- Front frame that holds a robot's touchscreen and closes its housing.
- Datum: centre of the housing; z forward from its rear face.
- Rear half: ends at z 35, outline 240 x 176 mm, corner radius 18. A tongue 2 mm high stands on it, 1.4 mm inside that outline.
- Its four screw seats lie at z 30, at x ±98, y ±72. The 2.9 mm screws come from behind and reach 7 mm past them.
- Screen: cover glass 206 x 116 x 1 mm, corner radius 4, on 0.5 mm adhesive foam. Behind it the display is 165 x 100 x 5 mm, centred.
- The glass face is at z 46 and must be flush, for wiping and gloved fingers.
- Pressed and leaned on all day; 10 to 40 degrees.
- 500 a year.

The glass must lie flush and be supported all round, and the back needs posts, so I mould the frame in ABS with 2.5 mm walls.

The glass sits in a pocket 207 x 117 mm and 1.5 mm deep, which is glass plus foam. ABS grows more than glass, by about 0.45 mm over 30 degrees in that length. The 0.5 mm gap on each side and the soft foam absorb it.

The pocket alone would leave only 1 mm of wall under the glass, so the ledge is thickened behind to 1.5 mm. A 168 x 103 mm opening clears the display and leaves a ledge 7 mm wide at top and bottom and 19.5 mm at the sides.

Four posts reach back to z 30 and carry blind pilot holes for the screws, so no screw shows in front. The holes are 14 mm deep and taper with the core pins' draft, from 2.47 mm at the mouth to 2.1 mm at the end. A rebate inside the rim takes the tongue with 0.2 mm of play. The front edge is rounded to 8 mm.

CAD program (CadQuery, mm):

```python
"""Head bezel."""

from math import radians, tan
import cadquery as cq

SIDES = (1, -1)
PILOT = 2.1


def grid(across, along, x=0, y=0):
    """The corners of a rectangle about (x, y)."""
    return [(x + i * across / 2, y + j * along / 2) for i in SIDES for j in SIDES]


HEAD_W = 240
HEAD_H = 176
HEAD_R = 18
HEAD_T = 2.5
HEAD_DRAFT = 1.5
BACK_D = 35
BEZEL_D = 11
BEZEL_EDGE_R = 8
HEAD_D = BACK_D + BEZEL_D
GLASS = (206, 116, 4)
GLASS_T = 1
DISPLAY = (165, 100, 5)
GLASS_SEAT, TAPE_T, ROOT_R = (GLASS[0] + 1, GLASS[1] + 1, GLASS[2] + 0.5), 0.5, 0.8
BEZEL_SCREWS = grid(196, 144)
WELL_H = 30
TONGUE_H = 2


def level(z):
    return cq.Workplane("XY", origin=(0, 0, z))


def slab(width, length, z0, z1, radius, taper=0):
    """A block with rounded upright corners."""
    outline = cq.Sketch().rect(width, length).vertices().fillet(radius)
    return level(z0).placeSketch(outline).extrude(z1 - z0, taper=taper)


def window(z, size, reach=5):
    """An opening of (width, height, corner radius) that reaches to both sides of a level."""
    width, height, radius = size
    return slab(width, height, z - reach, z + reach, radius)


def boss(diameter, tip, root, points):
    """Moulded pins, or the holes that core pins leave: the diameter at the tip, with draft toward the root."""
    height = abs(root - tip)
    radii = [diameter / 2, diameter / 2 + height * tan(radians(0.75))]
    cone = cq.Solid.makeCone(*(radii if tip < root else radii[::-1]), height)
    return level(min(tip, root)).pushPoints(points).eachpoint(cone)


def head_half(inset):
    """From the seam between the head's halves to its face."""
    return (
        slab(
            HEAD_W - 2 * inset,
            HEAD_H - 2 * inset,
            BACK_D,
            HEAD_D - inset,
            HEAD_R - inset,
            taper=HEAD_DRAFT,
        )
        .faces(">Z")
        .edges()
        .fillet(BEZEL_EDGE_R - inset)
    )


def seam_outline(inset):
    return HEAD_W - 2 * inset, HEAD_H - 2 * inset, HEAD_R - inset


# Shell with the seam recess and screw bosses
part = (
    head_half(0)
    .cut(head_half(HEAD_T))
    .cut(window(BACK_D, seam_outline(1.2), reach=TONGUE_H + 0.3))
    .union(boss(6.2, WELL_H, HEAD_D - 1, BEZEL_SCREWS))
)

# The edges where the bosses stand on the inner floor
part = (
    part.edges("%CIRCLE")
    .filter(lambda e: abs(e.Center().z - (HEAD_D - HEAD_T)) < 0.01 and e.radius() < 4)
    .fillet(ROOT_R)
)

# Pilot holes, glass seat and display opening
part = (
    part.cut(boss(PILOT, HEAD_D - 2, WELL_H, BEZEL_SCREWS))
    .union(slab(GLASS[0] + 4, GLASS[1] + 4, HEAD_D - HEAD_T - TAPE_T, HEAD_D - 1, GLASS[2] + 2))
    .cut(window(HEAD_D, GLASS_SEAT, reach=GLASS_T + TAPE_T))
    .cut(window(HEAD_D, (DISPLAY[0] + 3, DISPLAY[1] + 3, 2)))
)

result = part
```
